At each arm's end, a toy quadcopter (200,000 a year, four arms) needs a housing that lets a lamp shine through and carries a slide-on guard. Measure x outward from the rotor axis and heights from the floor.

Two body shells meet at 19.5 and clamp it. Their end wall, x 5.9 to 7.0, has an opening 3.1 wide at 17.4, 4.8 at 19.5, and 5.0 above that, up to 22. Screw bosses, 4.7 across, stand at x 4.8, 3.9 to either side. Behind the wall the opening runs on inward at the same widths, cut into the bosses' flanks, and there it reaches from 16.7 to 22.7. An 8.8 mm gear turns on the axis above 20.2, its 3.8 mm hub above 19.2. The lamp is 3.5 x 2.8 x 1.9 and faces outward; its two 0.4 mm leads run inward beneath the gear.

The guard's hole is 7.1 x 5.7, centred at 19.6, with side slots 8.1 across and 1.2 high at 20.05. Its catch, 3 wide, comes from below and needs an edge at x 12.2. Falls bring up to 0.6 J.

It must pass light and also take the guard's knocks, so I use smoked polycarbonate, injection moulded.

The root is a vee that the screws draw down into the lower shell. Behind the end wall it widens by 0.7 above and below, so the guard cannot pull it out. Ribs of 0.15 radius on top are crushed by the upper shell and take up the play.

Outside, the body is 7 x 5.6 and ends at x 13.4. Two side keys, 8.1 across and 1.1 high, carry the guard. They lie 0.4 above the middle, so it fits one way up only.

The lamp's pocket is 3.8 square in plan and open below, so it needs no side core. Its outer wall, 1.2 thick, also gives the guard's catch its edge. The leads leave through a 1 mm way, and a 1 mm apron, 0.7 below the gear, keeps them off it.

The part in CadQuery (millimetres):

```python
"""Light cover."""

import cadquery as cq

SEAM_Z = 19.5
WALL = 1.1
THIN_WALL = 1
CRUSH = 0.1
SLIP = 0.1
DRAFT = 0.6
CRUSH_RIB_R = 0.15  # slim, so that the ribs on neck and keys give easily
NACELLE_END = 7
MODULE = 0.3
PINION_TEETH = 10
WHEEL_TEETH = 28
CENTRES = MODULE * (PINION_TEETH + WHEEL_TEETH) / 2
POD_BORE = 8.2
COVER_W, COVER_H, COVER_R, COVER_Z, COVER_END = 7, 5.6, 2, 19.6, 13.4
NECK_W, KEEL_W, NECK_Z, FLANGE, HEEL_X = 4.8, 3.1, (17.4, 21.9), 0.7, 3.6  # the cover's root, clamped between the shells
NECK_X, WHEEL_ROOM_R = NACELLE_END - WALL, 4.9
APRON_R, APRON_END = 2.3, -2.3  # keeps the lamp's leads from the wheel
KEY_W, KEY_H, KEY_Z, KEY_END, KEY_BITE = 8.1, 1.1, 20, 12.4, 0.03  # off centre, so that a guard goes on one way up only
POCKET_X, POCKET_W, POCKET_TOP, LEAD_WAY_Z = (8.4, 12.2), 3.8, 21.3, 18.1  # the lamp's room, open below
WELL_D = 2.9
END_SCREW = (4.8, 3.9, 18.3)
END_SCREWS = [(END_SCREW[0], side * END_SCREW[1], END_SCREW[2]) for side in (1, -1)]
COMB_SLOT = 1


def cover_root(play, start, end):
    """The light cover's neck from start to end: a vee below the seam, and a flange above and below behind the nacelle's end wall."""
    root = cq.Workplane("YZ")
    for flange, stop in ((0, end), (FLANGE, NECK_X)):
        half, keel, top = NECK_W / 2 + play, KEEL_W / 2 + play, NECK_Z[1] + flange + play
        right = [(keel, NECK_Z[0]), (half, SEAM_Z), (half, top)]
        if flange:
            right = [(keel, NECK_Z[0] - flange)] + right
        section = (
            cq.Workplane("YZ", origin=(start, 0, 0))
            .polyline(right + [(-y, z) for y, z in reversed(right)])
            .close()
            .extrude(stop - start)
            .edges("|X")
            .edges(">Z")
            .fillet(0.6)
        )
        root = root.union(section)
    return root


cover = (
    cq.Workplane("XY", origin=(NACELLE_END, 0, COVER_Z))
    .box(COVER_END - NACELLE_END, COVER_W, COVER_H, centered=(False, True, True))
    .edges("|X")
    .fillet(COVER_R)
    .faces(">X")
    .edges()
    .fillet(0.9)
)
keys = (
    cq.Workplane("XY", origin=(NACELLE_END, 0, KEY_Z))
    .box(KEY_END - NACELLE_END, KEY_W, KEY_H, centered=(False, True, True))
    .faces(">X")
    .edges()
    .chamfer(0.3)
)
cover = cover.union(keys).union(cover_root(0, HEEL_X, NACELLE_END))
cover = cover.cut(
    cq.Workplane("XY", origin=(0, 0, SEAM_Z)).box(2 * WHEEL_ROOM_R, 2 * NECK_W, 4, centered=(True, True, False))
)

# apron under the wheel
apron = (
    cq.Sketch()
    .circle(WHEEL_ROOM_R - 0.2)
    .circle(APRON_R, mode="s")
    .push([screw[:2] for screw in END_SCREWS])
    .circle(WELL_D / 2 + THIN_WALL, mode="s")
    .reset()
    .push([(APRON_END - 2, 0), (HEEL_X + 2.1, 0)])
    .rect(4, 2 * WHEEL_ROOM_R, mode="s")
    .reset()
    .push([(-CENTRES, 0)])
    .circle(POD_BORE / 2 + 0.3, mode="s")
    .reset()
)
cover = cover.union(cq.Workplane("XY", origin=(0, 0, SEAM_Z)).placeSketch(apron).extrude(-THIN_WALL))

# Crush ribs: the upper shell presses those on the neck, and the guard those on the keys
neck, key = SLIP + CRUSH / 2 - CRUSH_RIB_R, KEY_Z + KEY_H / 2 + SLIP + KEY_BITE - CRUSH_RIB_R
for start, length, y, z in (
    (WHEEL_ROOM_R, NECK_X - WHEEL_ROOM_R, KEEL_W / 2, NECK_Z[1] + FLANGE + neck),
    (NECK_X, WALL, KEEL_W / 2, NECK_Z[1] + neck),
    (NACELLE_END, 1, KEY_W / 2 - 0.28, key),
    (KEY_END - 1.4, 1, KEY_W / 2 - 0.28, key),
):
    cover = cover.union(
        cq.Workplane("YZ", origin=(start, 0, 0)).pushPoints([(y, z), (-y, z)]).circle(CRUSH_RIB_R).extrude(length)
    )

# the flange's lead-in
cover = cover.cut(
    cq.Workplane("XZ")
    .pushPoints([(NECK_X, NECK_Z[0] - FLANGE), (NECK_X, NECK_Z[1] + FLANGE + CRUSH_RIB_R / 2)])
    .polygon(4, 2 * 0.25)
    .extrude(NECK_W / 2, both=True)
)

pocket = cq.Sketch().rect(POCKET_X[1] - POCKET_X[0], POCKET_W).vertices().fillet(0.3).reset()
cover = cover.cut(
    cq.Workplane(cq.Plane((sum(POCKET_X) / 2, 0, POCKET_TOP), (1, 0, 0), (0, 0, -1)))
    .placeSketch(pocket)
    .extrude(COVER_H, taper=-DRAFT)
)
cover = cover.cut(
    cq.Workplane("XY", origin=(APRON_R, 0, LEAD_WAY_Z - 2))
    .box(POCKET_X[0] + 0.5 - APRON_R, COMB_SLOT, 2, centered=(False, True, False))
)

result = cover
```
